- Protects the position sensor on the back of a servo motor and carries its cable outlet. Datum: the open front face, z = 0, rearward positive; y up.
- Motor: a spigot 74.65 across and 5.5 long enters from the front, with an O-ring 75.6 across for a 75 bore. M3 threads wait at (±36, ±22), from z = −4.5 to 0.
- Inside: a 48 mm board with parts up to z = 23, and a loop of wires up to radius 34.5, z = 29.
- Cable outlet box on top, y = 40: foot 22 × 28.5, centred at z = 19.75, with a moulding stub under its edge at x = −10. An M8 gland passes through it at z = 26, with a nut 11 across flats and 2.8 thick inside. An O-ring 8 × 1.5 round the gland, in a groove under the box, seals against the cover.
- M6 heads, 10 across, on a 90 circle at 45°, are driven from behind.
- The machine leaves room to z = 53. IP65; 50,000 a year.

Only screw clamping and a tug on the cable load this cover, so I mould it in PBT-GF30 V0. A metal cover would need machining and paint.

The outline is a cross on a 79 mm circle, which leaves the M6 heads reachable. The cup is 36.5 mm long with a 2.5 mm end wall, so the wire loop has room. Pockets cored into the bars keep the walls beside them at 1.6 to 2.3 mm. Between its two pockets each bar stays solid for 28 mm and grows to about 5 mm thick next to them, so sinks can form there. In the bore they would take from the O-ring's squeeze. That is 0.3 mm with the cover centred, but the spigot's play of 0.35 lets the cover sit 0.175 off, which leaves only 0.125 mm on one side. So the bore's roundness at z = 2.5 must be measured on the first mouldings, and any hollow there must stay well below 0.125 mm.

The M3 screws run through the side pockets. Their heads press on 3 mm floors, in notches 4 mm deep, and so stay below the rear face.

The outlet box sits in a recess 1 mm deep, which stops it turning. A small pocket 0.6 mm deep clears its stub. Inside, a flat seat between two ribs 11.2 mm apart holds the nut while the gland is tightened. A side slide forms recess and hole; all else pulls straight, and the walls have 0.6° or more of draft.

The model, in CadQuery:

```python
"""Encoder cover."""

from math import radians, tan
import cadquery as cq

FRAME, BAR, BODY_D, EDGE_R, ROOT_R = 80, 52, 79, 2, 3  # the circle clears the heads of the M6 mounting screws by 0.5
HALF = FRAME / 2
COVER_AT = 101.5
REAR_AT = 138
COVER_L = REAR_AT - COVER_AT
CORNER_IN, CORNER_OUT = 22, 36
TIE_SPOTS = [(i * CORNER_IN, j * CORNER_OUT) for i in (1, -1) for j in (1, -1)]
COVER_SPOTS = [(y, x) for x, y in TIE_SPOTS]
LEAD_IN = 0.5
MOULD_DRAFT = 0.6
GATE_ROOM, GATE_POCKET = 0.6, (3, 4)  # room for the stub that a gate leaves on a moulding
CLEAR = {2.5: 2.9, 3: 3.4, 8: 8.2}
END_BORE = 75
RING_LEAD, RING_LEAD_L = 0.6, 1.3  # a bore's mouth is 1.2 wider than the bore, a ring in its groove 0.6
COVER_WALL, COVER_EDGE_R, NOTCH_AT, NOTCH_R = 2.5, 1.2, 134, 3.6
POCKET_WALL, POCKET_FROM, POCKET_R, NOTCH_FLOOR = 1.6, 14, 0.8, 3
BOX_W = 22
BOX_R = 0.6
BOX_DRAFT = 1
ENCODER_BOX_AT = 107
ENCODER_BOX_L = 28.5
BOX_SINK = 1
BOX_PLAY = 0.1
GLAND_BOSS_D = 14
NUT_SEAT_T = 2
NUT_RIB_T = 1.5
GLAND_AT = 127.5
GLAND_AF = 11
GLAND_THREAD = 8
GLAND_NUT_T = 2.8


def lean(height, angle):
    return height * tan(radians(angle))


def drafted(outline, height, angle):
    """A prism on z = 0 whose sides lean in by the draft angle; outline(inset) draws its section."""
    top = outline(lean(height, angle)).moved(cq.Location(cq.Vector(0, 0, height)))
    return cq.Workplane("XY").placeSketch(outline(0), top).loft(ruled=True)


def cross_section(inset):
    """The body's outline: bars that stand on a circle."""
    return (
        cq.Sketch()
        .circle(BODY_D / 2 - inset)
        .rect(FRAME - 2 * inset, BAR - 2 * inset)
        .rect(BAR - 2 * inset, FRAME - 2 * inset)
        .clean()
        .vertices("not(<X or >X or <Y or >Y)")
        .fillet(ROOT_R + inset)
        .reset()
        .vertices("<X or >X or <Y or >Y")
        .fillet(EDGE_R - inset)
        .reset()
    )


BOX_SEAT = cq.Location(cq.Vector(0, HALF, 0), cq.Vector(1, 0, 0), MOULD_DRAFT) * cq.Location(
    cq.Plane((0, -BOX_SINK, ENCODER_BOX_AT + ENCODER_BOX_L / 2 - COVER_AT), (-1, 0, 0), (0, 1, 0))
)
GLAND_Y = GLAND_AT - ENCODER_BOX_AT - ENCODER_BOX_L / 2


def cover_pocket(inset):
    """The outline of one core, between the bar's solid middle and its corner."""
    x0, x1 = POCKET_FROM + inset, BAR / 2 - POCKET_WALL - inset
    y1 = HALF - POCKET_WALL - inset
    return (
        cq.Sketch()
        .push([((x0 + x1) / 2, y1 / 2)])
        .rect(x1 - x0, y1)
        .reset()
        .circle(END_BORE / 2 + POCKET_WALL + inset, mode="s")
        .vertices()
        .fillet(POCKET_R - inset)
        .reset()
    )


def cover_pockets(turn, reach):
    """Four cores that thin two opposite bars on both sides of their solid middles."""
    return (
        drafted(cover_pocket, reach, MOULD_DRAFT)
        .mirror("YZ", union=True)
        .mirror("XZ", union=True)
        .rotate((0, 0, 0), (0, 0, 1), turn)
    )


def nut_seat(inset):
    """A flat seat for the gland's nut, between two ribs that keep it from turning."""
    y = HALF - BOX_SINK - NUT_SEAT_T - lean(COVER_L - COVER_WALL, MOULD_DRAFT)
    return (
        cq.Sketch()
        .push([(0, y)])
        .rect(GLAND_AF + 2 * (BOX_PLAY + NUT_RIB_T) - 2 * inset, 2 * NUT_SEAT_T - 2 * inset)
        .reset()
        .push([(0, y - GLAND_NUT_T / 2)])
        .rect(GLAND_AF + 2 * BOX_PLAY + 2 * inset, GLAND_NUT_T + 2 * inset, mode="s")
        .reset()
    )


def cover_room():
    """All that is hollow in the cover and opens to the front."""
    r, depth = END_BORE / 2, COVER_L - COVER_WALL
    corner = (r - lean(depth, MOULD_DRAFT), depth)
    room = (
        cq.Workplane("XZ")
        .polyline([(0, 0), (r + RING_LEAD, 0), (r, RING_LEAD_L), corner, (0, depth)])
        .close()
        .revolve(360, (0, 0, 0), (0, 1, 0))
        .faces(">Z")
        .edges()
        .fillet(1)
    )
    for turn, reach in ((0, depth), (90, NOTCH_AT - COVER_AT - NOTCH_FLOOR)):
        room = room.union(cover_pockets(turn, reach))
    seat = drafted(nut_seat, depth - (GLAND_AT - GLAND_BOSS_D / 2 - COVER_AT), MOULD_DRAFT)
    return room.cut(seat.rotate((0, 0, 0), (0, 1, 0), 180).translate((0, 0, depth)))


def cover_window():
    """The seat for the encoder box, a pocket in its floor under the box's gate, and the hole for the gland."""
    seat = (
        cq.Sketch()
        .rect(BOX_W + 2 * BOX_PLAY, ENCODER_BOX_L + 2 * BOX_PLAY)
        .vertices()
        .fillet(BOX_R)
        .reset()
    )
    pocket = (
        cq.Sketch()
        .push([(BOX_W / 2 + BOX_PLAY - GATE_POCKET[0] / 2, 0)])
        .rect(*GATE_POCKET)
        .reset()
        .vertices("<X")
        .fillet(POCKET_R)
        .reset()
    )
    gland_hole = (
        cq.Workplane("XY")
        .center(0, GLAND_Y)
        .circle(CLEAR[GLAND_THREAD] / 2 + lean(NUT_SEAT_T, BOX_DRAFT))
        .extrude(-NUT_SEAT_T - LEAD_IN, taper=BOX_DRAFT)
    )
    window = (
        cq.Workplane("XY")
        .placeSketch(seat)
        .extrude(2 * BOX_SINK, taper=-BOX_DRAFT)
        .union(cq.Workplane("XY").placeSketch(pocket).extrude(-GATE_ROOM, taper=BOX_DRAFT))
        .union(gland_hole)
    )
    return cq.Workplane(obj=window.val().moved(BOX_SEAT))


notches = (
    cq.Sketch()
    .push([(x * (1 + NOTCH_R / CORNER_OUT), y * (1 + NOTCH_R / CORNER_IN)) for x, y in COVER_SPOTS])
    .rect(4 * NOTCH_R, 4 * NOTCH_R)
    .reset()
    .vertices()
    .fillet(NOTCH_R)
    .reset()
)

cover = (
    drafted(cross_section, COVER_L, MOULD_DRAFT)
    .faces(">Z")
    .edges()
    .fillet(COVER_EDGE_R)
    .cut(
        cq.Workplane("XY", origin=(0, 0, NOTCH_AT - COVER_AT))
        .placeSketch(notches)
        .extrude(COVER_L / 4, taper=-BOX_DRAFT)
    )
    .cut(cover_room())
    .cut(cq.Workplane("XY").pushPoints(COVER_SPOTS).circle(CLEAR[3] / 2).extrude(COVER_L))
    .cut(cover_window())
)

result = cover
```
